A gearmotor in each track of a small robot turns at 112 rpm and must drive a 36-tooth sprocket at 62 rpm through 06B roller chain, of 9.525 mm pitch and 5.72 mm between its inner plates. The part wanted sits on the motor's 12 mm shaft with a 4 x 4 x 14 mm key, seated 2.5 mm deep; the chain's middle runs 17.5 mm from the motor's mounting face and the shaft ends 13.5 mm beyond it. Peak torque on the shaft is 13.9 N m, the chain is oiled but dust gets in, and twenty are needed a year.

The speeds call for 36 x 62 / 112 = 20 teeth. With so few, each tooth meets the chain 1.8 times as often as one on the sprocket, so I choose C45 steel, turned, with milled teeth and a blackened surface.

The toothed disc is 5 mm thick, which leaves 0.36 mm to the link plates on either side. The teeth taper by 1.2 mm a side at their tips to lead them into the links.

A hub, 28 mm across and 11 mm long, runs out to the shaft's end, so disc and hub give the key 16 mm. At the peak the key carries 13.9 / 0.006 = 2,320 N. It bears over 1.5 x 10 mm, so the pressure is 154 MPa, well under the steel's yield. An M4 set screw presses on the key and stops the pinion from creeping along the shaft. Six 9 mm holes lighten the disc.

CAD program (build123d, mm):

```python
"""Pinion. z = 0 is the disc's face on the hub's side, 20 mm out from the motor's mounting face; z points toward the motor."""

import math
from functools import cache
from build123d import *

LEAD = 0.5  # lead-in on seats and shaft ends
DISC_BOLTS = 6
CHAIN_PITCH = 9.525
ROLLER_D = 6.35
PINION_TEETH = 20
SPROCKET_T = 5
PINION_LIGHTS = (20.5, 9)
SEAT_R, TIP_RISE, TOOTH_RELIEF = 3.25, 2.2, (1.2, 4.7)  # roller seat, tooth height over the pitch polygon, and the chamfer at either side: deep, long
MOTOR_SHAFT_D = 12
PINION_HUB_D = 28
PINION_HUB_L = 11
PINION_KEY = (4, 14)
PINION_KEYWAY = 7.8


def polar(radius, count, start=0):
    return [(radius * math.cos(a), radius * math.sin(a)) for a in (math.radians(start + 360 * k / count) for k in range(count))]


def drill(plane, points, d, depth=None):
    with Locations(*[plane.location * Pos(*p) for p in points]):
        Hole(d / 2, depth)


def turned(*points):
    """The half section of a round piece about z, from (radius, z) corners."""
    with BuildSketch(Plane.XZ) as section:
        Polygon(*points, align=None)
    return section.sketch


HANGING = (Align.CENTER, Align.CENTER, Align.MAX)


def sprocket_r(teeth):
    return CHAIN_PITCH / 2 / math.sin(math.pi / teeth)


def tip_r(teeth):
    return sprocket_r(teeth) * math.cos(math.pi / teeth) + TIP_RISE


def sprocket_teeth(teeth):
    """A gap on +x and at every pitch, midway between the least and the greatest gap of ISO 606."""
    step, seat_angle = 360 / teeth, 130 - 90 / teeth
    flank = ROLLER_D * (0.12 * (teeth + 2) + 0.008 * (teeth**2 + 180)) / 2
    here, outward = Vector(sprocket_r(teeth), 0), Vector(-1, 0).rotate(Axis.Z, -seat_angle / 2)
    foot, centre = here + outward * SEAT_R, here + outward * (SEAT_R + flank)
    swing = math.acos((tip_r(teeth) ** 2 + centre.length**2 - flank**2) / (2 * tip_r(teeth) * centre.length))
    top = (centre.normalized() * tip_r(teeth)).rotate(Axis.Z, -math.degrees(swing))
    below = lambda p: Vector(p.X, -p.Y)
    with BuildSketch() as outline:
        with BuildLine():
            for k in range(teeth):
                at = lambda p, more=0: p.rotate(Axis.Z, (k + more) * step)
                RadiusArc(at(below(top)), at(below(foot)), -flank)
                ThreePointArc(at(below(foot)), at(here - Vector(SEAT_R, 0)), at(foot))
                RadiusArc(at(foot), at(top), -flank)
                Line(at(top), at(below(top), 1))
        make_face()
    return outline.sketch


def toothed_disc(teeth):
    """Its teeth taper at either side, to lead them into the links."""
    (deep, long), tip = TOOTH_RELIEF, tip_r(teeth)
    with BuildPart() as disc:
        extrude(sprocket_teeth(teeth), SPROCKET_T, dir=(0, 0, 1))
        for face, inward in ((0, 1), (SPROCKET_T, -1)):
            revolve(turned((tip - long, face), (tip + long, face), (tip + long, face + 2 * inward * deep)), mode=Mode.SUBTRACT)
    return disc.part


@cache
def make_pinion():
    with BuildPart() as pinion:
        add(toothed_disc(PINION_TEETH))
        drill(Plane.XY, polar(PINION_LIGHTS[0], DISC_BOLTS, 180 / DISC_BOLTS), PINION_LIGHTS[1])
        Cylinder(PINION_HUB_D / 2, PINION_HUB_L, align=HANGING)
        with Locations((0, 0, SPROCKET_T)):
            CounterSinkHole(MOTOR_SHAFT_D / 2, MOTOR_SHAFT_D / 2 + LEAD, counter_sink_angle=90)
        Box(PINION_KEYWAY, PINION_KEY[0], 4 * PINION_HUB_L, align=(Align.MIN, Align.CENTER, Align.CENTER), mode=Mode.SUBTRACT)
        drill(Plane.YZ.offset(PINION_HUB_D / 2), [(0, -PINION_HUB_L / 2)], 4, PINION_HUB_D / 2)
    return pinion.part


result = make_pinion()
```
